This is the upper rear cover of an indoor robot, removed whenever someone needs the fuses. Origin: on the floor below the wheel axle, at mid-width; y runs rearward.

It wraps the rear end. Below it is a lower cover whose top edge is 182 high. Beside it are shoulder covers with outer faces at x ±268, ending at y 279. The module above starts at 275.5. The deck's edge inside reaches y 354.5 and x ±262.5, with 54.5 mm corner radii. The frame's side faces are at x ±261, tapped M4 at y 290, 220 and 246 high; 4 mm pads fill the space between frame and cover.

The controls sit in a row 226 high, from x -103 to 86 and up to 40 mm across. The stop button's head ends at y 375 and should stand at least 10 mm proud. Expect knocks from hands and trolleys. 200 a year, to match white panels.

At 200 a year a mould for a cover over half a metre wide is hard to justify. This one is cut flat from 3 mm ABS, draped hot over a simple form and painted white. That allows curvature in one direction only, so it is a plain band: across the rear, round two 60 mm corners and 20 mm along each side.

It runs from 183 to 275 mm high, which leaves a 1 mm seam below and 0.5 mm above. The sides are flush with the shoulder covers at x ±268 and stop 1 mm short of them. The rear face is at y 360, so the stop button stands 15 mm proud and the deck's edge has 2.5 mm behind the cover.

A single window, 224 x 56 mm with 10 mm corner radii, clears the whole row of controls, so they stay in place when the cover comes off. Two 4.5 mm holes in each leg take the four M4 screws.

The part in build123d (millimetres):

```python
"""Tail cover, drawn at the robot's front end, with its outer face at y -360: half a turn about the z axis puts it in its place at the rear."""

from build123d import *

RIGHT = (1, 0, 0)
REAR = (0, 1, 0)
CLEAR = {3: 3.4, 4: 4.5, 5: 5.5, 6: 6.6, 8: 9}  # ISO 273, medium


def grid(us, vs):
    return [(u, v) for u in us for v in vs]


def pm(size):
    return (size, -size)


CORNER_X, CORNER_Y = 208, 300
UPPER_R = 60
COVER_T, COVER_LEG, SEAM = 3, 20, 1
SLOT_Z = 182
BASE_TOP = 275
FASCIA_SCREWS = grid(pm(290), (220, 246))
CONTROL_Z = 226
CONTROL_WINDOW = (224, 56)
MODULE_W = 540
MODULE_X = MODULE_W / 2


def spots(way, level, points):
    """Places on a face that looks toward way and lies at level; points are the two other coordinates, in x y z order."""
    k = [abs(c) for c in way].index(1)
    return [Plane((*p[:k], level, *p[k:]), x_dir=REAR if k == 0 else RIGHT, z_dir=way).location for p in points]


def holes(way, level, points, d, depth):
    with Locations(*spots(way, level, points)):
        Hole(d / 2, depth)


def rounded(w, h, r, centres=((0, 0),)):
    with BuildSketch() as sketch:
        with Locations(*centres):
            RectangleRounded(w, h, r)
    return sketch.sketch


def folded(points, t, r):
    """Section of a bent sheet: one face runs through points, the metal lies to their left, r is the inner radius."""
    corners = [Vector(p) for p in points]
    runs = [(b - a).normalized() for a, b in zip(corners, corners[1:])]
    lefts = [Vector(-v.Y, v.X) for v in runs]
    mitres = [lefts[0], *((a + b) / (1 + a.dot(b)) for a, b in zip(lefts, lefts[1:])), lefts[-1]]
    others = [p + m * t for p, m in zip(corners, mitres)]
    with BuildSketch() as sketch:
        with BuildLine():
            Polyline(*corners, *others[::-1], close=True)
        make_face()
        for k in range(1, len(corners) - 1):
            outer, inner = (corners[k], others[k]) if runs[k - 1].cross(runs[k]).Z > 0 else (others[k], corners[k])
            fillet(sketch.vertices().sort_by_distance(inner)[0], r)
            fillet(sketch.vertices().sort_by_distance(outer)[0], r + t)
    return sketch.sketch


def hoop(r, t, leg, z):
    """Plan of a strip that runs across the front, round both corners and leg along the sides."""
    x, y = CORNER_X + r, CORNER_Y + r
    return Plane.XY.offset(z) * folded([(-x, leg - CORNER_Y), (-x, -y), (x, -y), (x, leg - CORNER_Y)], t, r - t)


def upper_cover(bottom, r=UPPER_R, t=COVER_T):
    with BuildPart() as part:
        extrude(hoop(r, t, COVER_LEG, bottom), BASE_TOP - bottom)
        holes(RIGHT, 0, FASCIA_SCREWS[2:], CLEAR[4], MODULE_X)
    return part.part


with BuildPart() as part:
    add(upper_cover(SLOT_Z + SEAM))
    window = rounded(*CONTROL_WINDOW, 10, [(0, CONTROL_Z)])  # for the controls
    extrude(Plane.XZ.offset(CORNER_Y) * window, UPPER_R, mode=Mode.SUBTRACT)

result = part.part
```
